Under the rear edge of a robot's equipment deck a rail joins two 15 mm square posts, 320 mm apart between centres, and the two side rails of 15 mm square tube that meet it at those corners. A 4 mm bracket welded to its rear face, 50 mm left of the middle, holds an emergency stop 32.5 mm behind that face, which someone may strike downward with 200 N, and a 4.2 mm tapping screw fixes a strap to the same face 150 mm right of the middle. It lives outdoors, and the yearly need is 20.

A blow on the stop twists the rail. To the tube's middle the lever is 40 mm, so 200 N makes 8 N m. A closed tube is good at that. In 15 mm square tube with 1.5 mm walls the shear is about 15 MPa. The blow also bends the rail between its posts: 200 N at 110 mm from one and 210 mm from the other makes 14.4 N m, or about 45 MPa. Together that is equal to about 52 MPa in plain tension, against a yield of 235, so the size of the posts and side rails is ample here too, and the corners match.

I use mild steel S235 for easy welding, and the frame is painted once it is welded, since bare steel would rust outdoors. The rail is sawn to 335 mm on its outer side with 45 degree mitres, so the frame shows no open ends where water could get in.

The only hole is 3.3 mm, for the strap's tapping screw, through the rear wall alone. It lies 17.5 mm from the long side's tip, on flat metal clear of the mitre.

The model, in build123d:

```python
"""Upper rear rail."""

from build123d import *

SIDES = (-1, 1)  # right, left
TUBE = 15
TUBE_WALL = 1.5
RACK_W = 320
PILOT = 3.3
STRAP_Y = -150
LOW = (Align.CENTER, Align.CENTER, Align.MIN)


def tube_section(w, h, wall):
    with BuildSketch() as ring:
        RectangleRounded(w, h, wall + 0.5)
        RectangleRounded(w - 2 * wall, h - 2 * wall, 0.5, mode=Mode.SUBTRACT)
    return ring.sketch


def mitres(length):
    """What two 45 degree cuts take from a tube along X, whose long side is at +Y."""
    with BuildSketch() as waste:
        for e in SIDES:
            Polygon(*[(e * (length / 2 + x), y) for x, y in ((-TUBE, -TUBE), (TUBE, -TUBE), (TUBE, TUBE))][::e], align=None)
    return waste.sketch


def make_upper_front_rail():
    with BuildPart() as rail:
        extrude(Plane.YZ * tube_section(TUBE, TUBE, TUBE_WALL), (RACK_W + TUBE) / 2, both=True)
        extrude(mitres(RACK_W), TUBE, both=True, mode=Mode.SUBTRACT)
    return rail.part


with BuildPart() as rail:
    add(make_upper_front_rail())
    with Locations(Pos(STRAP_Y, 0, 0) * Rot(-90, 0, 0)):
        Cylinder(PILOT / 2, TUBE, align=LOW, mode=Mode.SUBTRACT)

result = rail.part
```
